To find its zero, a moving carriage must interrupt a light gate near one end of its travel. Origin: the carriage's centre on its underside, x away from the home end, y across from the belt's centre line, depth downward.

- Carriage: M3 threads at x ±5, y 9.5.
- Light gate: slot 5 mm wide, centred on y 17, open from depth 14.5 to its floor at 22.5. With the carriage at its end of travel, the beam crosses at x = 2.
- The signal must come at least 10 mm before that end, and last while the carriage overruns it by up to 8 mm.
- The belt's near run fills y up to 10.4 from depth 8.6 down; a guide block stands beyond y 19.
- 3,600 a year; no load but its own weight.

An opaque blade on a small foot is all this takes: one laser-cut blank of 1.2 mm galvanised sheet with one fold, and no coating to add.

The blade's length follows from the signal. At 20 mm, centred on the carriage, its leading edge cuts the beam 12 mm before the end of travel, and its trailing edge just reaches the beam at 8 mm of overrun. A shorter blade would let the light through again while the carriage is still against its stop.

It hangs 21 mm down, 6.5 mm into the slot and 1.5 mm off its floor. Centred on y = 17, it has 1.9 mm of air on each side, so the 3.4 mm screw holes need no adjustment.

The foot runs 13 mm inward from the blade and lies flat on the carriage, well above the belt.

CAD program (OpenSCAD, mm):

```openscad
// Home flag.

$fn = 96;

eps = 0.01;
SIDES = [-1, 1];
CLEARANCE_3 = 3.4;
THIN = 1.2;
SWITCH_Y = 17;
FLAG_L = 20;
FLAG_FOOT = 13;
FLAG_DROP = 21;
FLAG_SCREW_Y = 9.5;
FLAG_HOLES = 10;

blade = SWITCH_Y + THIN / 2;

function arc(centre, r, start, end, steps = $fn / 4) =
    [for (i = [0 : steps])
        let (a = start + (end - start) * i / steps)
        centre + r * [cos(a), sin(a)]];

// The section of bent sheet: the bend has the inner radius r.
module folded(t, r) {
    centre = [blade - t - r, -t - r];
    polygon(concat(
        [[blade, -FLAG_DROP]],
        arc(centre, r + t, 0, 90),
        [[blade - FLAG_FOOT, 0], [blade - FLAG_FOOT, -t]],
        arc(centre, r, 90, 0),
        [[blade - t, -FLAG_DROP]]
    ));
}

difference() {
    rotate([90, 0, 90])
        linear_extrude(FLAG_L, center = true)
            folded(THIN, THIN);

    for (s = SIDES)
        translate([s * FLAG_HOLES / 2, FLAG_SCREW_Y, -THIN - eps])
            cylinder(d = CLEARANCE_3, h = THIN + 2 * eps);
}
```
